The rear safety bumper of an 80 kg patrol vehicle hangs a little lower than the frame's rear beam. Two of these parts connect them.

- Beam: welded aluminium box tube, 40 mm high, with a flat upright back face.
- Bumper bolt: M8, horizontal, square to that face. Its axis is 25 mm below the beam's lower edge, at the bumper's middle height.
- A spacer of 20 mm diameter bears on the part's rear face, and the bolt's head on its front face.
- The bumper hides anything up to 45 mm below the bolt's axis.
- Worst load: 330 N along the bolt, all on one part.
- Road spray.
- 100 a year.

A flat plate does this job: laser-cut 6061, welded to the back of the beam, which is the same kind of metal.

The 330 N pushes 25 mm below the beam's edge, so the plate bends there with 8.3 N m. At 44 mm wide and 6 thick that is 31 MPa, low enough even for metal softened by the weld.

The plate is 75 mm high. It covers 34 mm of the beam and stops 6 mm short of its top, which leaves a ledge for the upper weld. Below the bolt it goes on for 16 mm, so the spacer sits fully on metal. The bolt hole is 8.4 mm, and the corners are rounded to 8 mm for the paint.

The part in FreeCAD (millimetres):

```python
"""Bumper lug. Welded on the rear beam's back; the origin is its hole. Drawn lying flat: y is up, z points forward, to the beam."""

import FreeCAD as App
import Part
from FreeCAD import Vector

REAR_BUMPER_BOLT = (120, 205)
RAIL_H = 40
HANGER_T = 6
RAIL_Z = 230
DECK_Z = RAIL_Z + RAIL_H
CLEAR = {3: 3.4, 4: 4.5, 5: 5.5, 6: 6.6, 8: 8.4}  # screw: clearance hole

plate = Part.makeBox(44, DECK_Z + 10 - REAR_BUMPER_BOLT[1], HANGER_T, Vector(-22, -16, 0))
corners = [e for e in plate.Edges if e.BoundBox.ZLength > HANGER_T / 2]
plate = plate.makeFillet(8, corners)

result = plate.cut(Part.makeCylinder(CLEAR[8] / 2, HANGER_T))
Part.show(result)
```
